- Takes a padlock on the handle of a parked manipulator, as a sign that the unit is out of use. It blocks no motion.
- Sits on a flat plate with two M3 threads, 13 mm apart.
- Padlock: shackle wire 7 mm, legs 26 mm apart, standing 66 mm out of the body; body 22 mm thick and 44 mm wide. The shackle passes parallel to the plate, in line with the two screws.
- The lock body must not knock against the plate.
- Only the padlock's weight, about 3 N, and careless hands load it.
- Gloved operators reach past it.
- 100 a year.

Two eyes hold a shackle steadier than one, and a U-shaped strip gives both in a single piece. I cut it from 2 mm stainless sheet by laser and bend it twice. It needs no paint, which a swinging padlock would chip off.

The strip is 14 mm wide and the U is 38 mm across. The base has two 3.4 mm holes for the M3 screws, placed well inside the bends so that a key reaches them.

The legs are 48 mm high with 7.4 mm holes for the 7 mm wire. The holes are 40 mm above the plate. While the lock lies along the plate, 18 mm would do: half the lock body is 11 mm, so 7 mm would stay free. But it can turn on its leg, and a corner of its body reaches 37 mm from there (35 mm along, 11 mm across). Holes at 18 mm would be 19 mm too low; at 40 mm, 3 mm stays free however the lock turns. Legs this long are bent over a block 34 mm wide. About 4 mm of metal remains above each hole, which is plenty for a load of 3 N. Bends of 2 mm inside radius suit this sheet and leave the outer corners round. Square corners at the legs' free ends could snag or cut a glove, so I round them to 5 mm and have all cut edges deburred.

CAD program (CadQuery, mm):

```python
"""Lock eyes. Takes the padlock that tags a parked unit out of use; it blocks no motion. The plate's face is y = 0, and y points away from it."""

import cadquery as cq

EYE_SCREWS = (6.5, 72)
EYE_X = 19
CLEAR = {3: 3.4, 4: 4.5, 5: 5.5, 6: 6.6, 8: 9, 10: 11, 12: 13, 16: 17}


def both(a, b):
    return [(-a, b), (a, b)]


t = 2
part = (
    cq.Workplane("XY")
    .polyline([(-EYE_X, 48), (-EYE_X, 0), (EYE_X, 0), (EYE_X, 48), (EYE_X - t, 48), (EYE_X - t, t), (t - EYE_X, t), (t - EYE_X, 48)])
    .close()
    .extrude(7, both=True)
)
part = part.edges("|Z").edges(">>Y[1]").fillet(t)
part = part.edges("|Z and <Y").fillet(2 * t)
part = part.edges("|X and >Y").fillet(5)  # the legs' free corners, for gloves; all cut edges are deburred
part = part.cut(cq.Workplane("XZ").pushPoints(both(EYE_SCREWS[0], 0)).circle(CLEAR[3] / 2).extrude(-t))
part = part.cut(cq.Workplane("YZ").center(40, 0).circle(7.4 / 2).extrude(EYE_X, both=True))  # a corner of the turning lock reaches 37

result = part
```
